Feet and fingers must be kept from the spinning blades of a robotic mower, and cut grass from the motor above them; this piece does both and moves up and down with the cutter. Heights are from its four seats, which are 7 mm across with 3.3 mm pilot holes, on a 68 mm circle about the spindle. The blades sweep a 200 mm circle 26.5 mm below the seats. Their disc carries bosses up to 14.5 mm below, out to radius 84, and a ring of 56 mm inside diameter whose top is 10.5 mm below. A hub, 40 mm across, turns in the middle. At the highest setting the chassis is 3.5 mm above the seats, and its nearest wall is 118 mm behind the spindle. Grass must enter from the front, wet clippings must get out, and stones strike it. Against feet from the front the mower's shell has a toothed skirt, 46.5 mm above the ground and about 230 mm ahead of the blades' circle. We make 30,000 mowers a year.

Stones and wet grass ask for a tough plastic that little sticks to, so it is moulded in polypropylene with a 2.5 mm wall.

A dome, 212 mm across, covers the disc. Its flat middle screws to the seats and adds nothing above them, where only 3.5 mm remain. From there it slopes down, clear of the disc's bosses.

Behind and beside the blades a guard reaches 6 mm below them, about 6 mm outside their tips. Its sides run on to 70 mm ahead of the spindle, and the front stays open for the grass. Twenty-one slots, 4 mm wide, let clippings out at the rear; they are open at the foot, so the mould's core forms them without slides. Slots of 7 mm would let a finger reach the blades: they pass the blades' level, and the tips turn only 8 mm in from the guard's outer face, where ISO 13857 asks 20 mm behind a slot 6 to 8 mm wide. Behind a slot of 4 mm, 2 mm is enough; twenty-one of them give as much outlet as eleven of 7 mm, since each narrows upward by 1 mm. Wet grass clogs a 4 mm slot sooner than a 7 mm one, so before the mould is cut a printed shield must show on a wet lawn that the clippings still get out. A hand pushed under the guard's foot, or under the skirt and in at the open front, still reaches the blades, so the mower must carry a warning against that.

In the middle a collar hangs down between hub and disc ring. It overlaps the ring by 4 mm with about 2 mm gap, a labyrinth that keeps grass from the shaft without rubbing.

The part in build123d (millimetres):

```python
"""Blade shield, about the spindle. The seats are at z = 66.5, as z = 0 is the ground at the middle cutting height; the mower's front is toward -y."""

import math
from build123d import *

BIG_CLEAR = 4.8
DRAFT = 1.5
HUB_Z = 48
HUB_D = 40
SHIELD_PCD = 68
SHIELD_R, SHIELD_T, SHIELD_Z, SHIELD_RIM_Z = 106, 2.5, 66.5, 46
GUARD_R, GUARD_Z, GUARD_AHEAD, GUARD_SLOTS, GUARD_SLOT = 108, 34, 70, 21, 4  # behind and beside the blades the guard reaches 6 below them; a wider slot would let a finger through to them


def rounded(corners):
    """A flat face through corners (x, y, radius)."""
    edges, ends = [], []
    for k, (x, y, r) in enumerate(corners):
        p = Vector(x, y)
        a, b = ((Vector(*corners[(k + way) % len(corners)][:2]) - p).normalized() for way in (-1, 1))
        half = math.radians(a.get_angle(b)) / 2
        ends.append((p + a * (r / math.tan(half)), p + b * (r / math.tan(half))))
        if r:
            edges.append(Edge.make_three_point_arc(ends[-1][0], p + (a + b).normalized() * (r / math.sin(half) - r), ends[-1][1]))
    edges += [Edge.make_line(ends[k - 1][1], ends[k][0]) for k in range(len(ends))]
    face = Face(Wire(edges))
    return face if face.normal_at().Z > 0 else -face


def ring_of(diameter, count, start=0, at=(0, 0)):
    turns = [math.radians(start + k * 360 / count) for k in range(count)]
    return [(at[0] + diameter / 2 * math.cos(a), at[1] + diameter / 2 * math.sin(a)) for a in turns]


def slope(degrees):
    return math.tan(math.radians(degrees))


def oblong(w, d, r, x=0, y=0):
    return [(x + a * w / 2, y + b * d / 2, r) for a, b in ((1, -1), (1, 1), (-1, 1), (-1, -1))]


def tapered(corners, z0, z1, draft=DRAFT):
    """The outline at z0, extruded to z1 and narrowing on the way."""
    face, height = rounded(corners), Vector(0, 0, abs(z1 - z0))
    solid = Solid.extrude_taper(face, height, draft) if draft else Solid.extrude(face, height)
    return Pos(0, 0, z0) * (solid if z1 > z0 else solid.mirror(Plane.XY))


def profile(points, plane=Plane.XZ):
    """A sketch through points (u, v) or (u, v, corner radius)."""
    return plane * rounded([(*p, 0)[:3] for p in points])


def peg(d, z0, z1, at=(0, 0), draft=0.0):
    """A round boss or hole, d across at z0, that widens by its draft toward z1."""
    plane, height = Plane((*at[:2], z0), z_dir=(0, 0, z1 - z0)), abs(z1 - z0)
    return Solid.make_cone(d / 2, d / 2 + height * slope(draft), height, plane) if draft else Solid.make_cylinder(d / 2, height, plane)


def shield_line(depth):
    return [(56 - 0.1 * depth, SHIELD_Z - depth), (SHIELD_R - 3 - 0.7 * depth, 57 - 0.85 * depth), (SHIELD_R - depth, SHIELD_RIM_Z)]


def guard_body(r, ahead, top, draft):
    """Round behind the spindle and straight beside it; it narrows upward to r."""
    r += (top - GUARD_Z) * slope(draft)
    return tapered([(r, -ahead, 0), (r, r, r - 0.5), (-r, r, r - 0.5), (-r, -ahead, 0)], GUARD_Z, top, draft)


def guard_openings():
    """The room under the guard, open ahead for the grass, and the slots that let clippings out."""
    slot = tapered(oblong(12, GUARD_SLOT, 0, GUARD_R), GUARD_Z, SHIELD_RIM_Z - 2, 3)
    return [guard_body(GUARD_R - SHIELD_T, 2 * GUARD_R, SHIELD_RIM_Z, 3), *(Rot(0, 0, 180 * (k + 1) / (GUARD_SLOTS + 1)) * slot for k in range(GUARD_SLOTS))]


collar = HUB_D / 2 + 4
with BuildPart() as shield:
    (a, b, c), (d, e, f) = shield_line(0), shield_line(SHIELD_T)
    revolve(profile([(collar, SHIELD_Z), (*a, 10), (*b, 4), c, f, (*e, 1.5), (*d, 8), (collar + 2.4, SHIELD_Z - SHIELD_T), (collar + 2.1, HUB_Z + 4), (collar + 0.3, HUB_Z + 4)]))
    add(guard_body(GUARD_R, GUARD_AHEAD, SHIELD_RIM_Z + SHIELD_T, 3) - [*guard_openings(), peg(2 * SHIELD_R - 3.4, GUARD_Z, SHIELD_Z)])
    add([peg(BIG_CLEAR, SHIELD_Z - SHIELD_T, SHIELD_Z, at) for at in ring_of(SHIELD_PCD, 4, 45)], mode=Mode.SUBTRACT)

result = shield.part
```
